- The walking surface under a metal footplate: it grips clinic floors and softens each step.
- Datum: centre line of the plate's flat underside, level with the ankle.
- Flat underside: 91.5 mm wide, from 190 mm ahead of the ankle to 78 mm behind it, with 24 mm corner radii. The plate curves upward along both sides.
- Two screw heads lie flush in the underside near the heel.
- The plate may stand at most 6 mm above the floor.
- Load: a 100 kg wearer and a 25 kg machine, at times on one foot.
- Dry indoor floors.
- 120 a year, left and right.

Grip and a soft landing call for rubber. Natural rubber sheet, 4 mm thick, stays inside the 6 mm allowed.

The outline follows the plate's flat: 91.5 × 268 mm with 24 mm corners. It stops where the plate curves up, so no edge is left unsupported to peel. That gives 24,000 mm² of contact, and 125 kg on one foot presses with 0.05 MPa.

The shape is symmetric about its centre line, so one piece fits either foot. It is cut flat from sheet, which needs no mould for 120 a year. Adhesive over the whole face holds it, so no fastener can touch the floor. The flush screw heads end up covered: whoever needs them must first peel off the sole.

The model, in CadQuery:

```python
"""Sole. The origin lies on its floor face, 4 mm below the datum on the plate's underside; Y points to the rear and Z up."""

import math
import cadquery as cq

LEAN = 4
SOLE_T, FOOT_W, HEEL, TOE, FOOT_BEND = 4, 134, 78, -190, 22

# The footplate's flat width, between an upright inner flange and an outer flange that leans with the leg
TREAD_W = FOOT_W - FOOT_BEND * (1 + math.tan(math.radians(90 - LEAN) / 2))

sole = (
    cq.Workplane("XY")
    .center(0, (TOE + HEEL) / 2)
    .rect(TREAD_W, HEEL - TOE)
    .extrude(SOLE_T)
    .edges("|Z")
    .fillet(24)
)

result = sole
```
